- A holder for a narrow label that names the machine, seen above its column by people standing round.
- Datum: the top of a 30 mm wide post, on the axis of its rear face.
- Post: takes M5 screws anywhere on that axis, down from the top.
- The label's centre line is 5 mm to one side of the axis, towards the column's middle.
- The label is up to 25 mm wide, and about 80 mm of it should show above the post.
- The holder itself should hardly be noticed.
- Load: a 10 N push at the top, forwards or backwards.
- Indoors, wiped clean; one a year.

Clear acrylic disappears behind the label, and the laser leaves its edge clear without further work. The strip is 25 mm wide and 140 mm long: 80 mm above the post and 60 mm behind it.

Two 5.5 mm holes, 15 and 45 mm from the lower end, take M5 screws and stop the strip turning. They are 5 mm off its centre line, as the label's place demands.

Thickness follows from the push. Pulled backwards at the top, the strip bends about the upper screw: 10 N × 95 mm = 950 N mm. Across the hole, 19.5 mm of width and 5 mm of thickness give 81 mm³, so 12 MPa. That leaves acrylic a good margin. The corners have a 2 mm radius, as people reach past them.

The part in OpenSCAD (millimetres):

```openscad
// Sign strip, from the middle of its lower end, which lies 60 below the post's top.
//
// x points to the column's middle, y up, and z from the strip's rear face to the post, whose axis is at x = -5.

$fn = 96;

CLEAR_M5 = 5.5;  // clearance hole, ISO 273
PROFILE = 30;
COLUMN_GAP = 32;
UPRIGHT_Y = (COLUMN_GAP + PROFILE) / 2;
STRIP_W = 25;
STRIP_T = 5;
STRIP_L = 140;
STRIP_R = 2;
STRIP_Y = -26;
STRIP_HOLES = [15, 45];

module strip() {
    linear_extrude(STRIP_T)
        difference() {
            translate([-STRIP_W / 2, 0])
                offset(r = STRIP_R) offset(delta = -STRIP_R)
                    square([STRIP_W, STRIP_L]);
            for (y = STRIP_HOLES)
                translate([-UPRIGHT_Y - STRIP_Y, y])
                    circle(d = CLEAR_M5);
        }
}

strip();
```
